One drawer carries both batteries of an indoor vehicle out through its side, 100 a year.

Datum: the drawer's front end and its underside. The two batteries weigh 13.2 kg each and measure 165 mm along the travel, 197 across and 170 high. They stand one behind the other, from 16 to 362 mm behind the front. The slides, with their packing, leave 208.3 mm between them. Their M4 button-head screws, with the heads inside the drawer, are 97 mm above the datum, at 35, 145, 255 and 365 mm from the front; the moving slide is 26 mm high. From the drawer's front the bay is 394 mm deep, but a cable rises in it at 377 mm, and its floor is 2.4 mm below the drawer.

A foot with an M8 stem, 8 mm behind the front on the centre line, catches the drawer if the vehicle leans. A front panel and stop bars will be welded on.

A channel folded from one sheet gives the floor and both slide walls, with no weld in the load path. I take S235, 3.04 mm thick, because the panel and bars are welded to it and it is painted afterwards.

Outside it is 208.3 mm wide, to fill the space between the slides. Inside that leaves 202 mm, so a 197 mm battery has 2.6 mm to each wall. The button heads of the slide screws stand 2.2 mm into that and leave under 0.5 mm each side; cap heads, 4 mm high, would not let the battery in. The length is 375 mm: 13 mm beyond the rear battery, for its stop bar, and 10 mm beyond the last slide screw.

The walls are 116 mm high. They cover the moving slide with 6 mm to spare and leave the tops of the batteries free.

The floor carries 259 N across 202 mm. That is 6.5 N m on 578 mm³, or 11 MPa, so it needs no ribs. Eight 4.5 mm holes take the slide screws, and a 9 mm hole near the front takes the foot's stem.

CAD program (CadQuery, mm):

```python
"""Drawer.

x runs toward the front end, which lies at x = 200; y = 0 is the centre line, and z = 0 the underside.
"""

import cadquery as cq

T3 = 3.04
T13 = 12.7
CLEAR = {3: 3.4, 4: 4.5, 5: 5.5, 6: 6.6, 8: 9, 10: 11}  # clearance holes, ISO 273
HALF_W = 200
BAY_Y = 121
FLOOR_Z = 36
FLOOR_T = T13
SLIDE_L = 350
SLIDE_T = 12.7
SLIDE_Z = 148
SLIDE_SCREWS = (-165, -55, 55, 165)
SLIDE_SPACE = SLIDE_T + 0.5  # a slide's mounting tabs float from 12.7 to 13.5; two coats of powder take 0.16 of this
SHIM = (SLIDE_L, 20, 0.61)  # picked from 0 to 1.21 thick, to suit the welded and coated bay
DRAWER_END = -175
DRAWER_LIP = 116
DRAWER_GAP = 2.4
DRAWER_HALF = BAY_Y - T3 - SLIDE_SPACE - SHIM[2]
FRONT_BAR = (188, 16, 25)
GLIDE_X = HALF_W - FRONT_BAR[1] / 2
FLOOR_TOP = FLOOR_Z + FLOOR_T
DRAWER_Z = FLOOR_TOP + DRAWER_GAP
BEND_R = 3.2  # inside the bend


def block(half_width, bottom, r):
    """A block as long as the drawer, with its two long bottom edges rounded."""
    return (
        cq.Workplane("XY", origin=(DRAWER_END, 0, bottom))
        .box(HALF_W - DRAWER_END, 2 * half_width, DRAWER_LIP - bottom, centered=(False, True, False))
        .edges("|X and <Z")
        .fillet(r)
    )


result = (
    block(DRAWER_HALF, 0, BEND_R + T3)
    .cut(block(DRAWER_HALF - T3, T3, BEND_R))
    # slide screws, through both sides
    .copyWorkplane(cq.Workplane("XZ", origin=(0, -DRAWER_HALF, 0)))
    .pushPoints([(x, SLIDE_Z - DRAWER_Z) for x in SLIDE_SCREWS])
    .hole(CLEAR[4])
    # glide, through the floor
    .copyWorkplane(cq.Workplane("XY", origin=(0, 0, T3)))
    .pushPoints([(GLIDE_X, 0)])
    .hole(CLEAR[8])
)
```
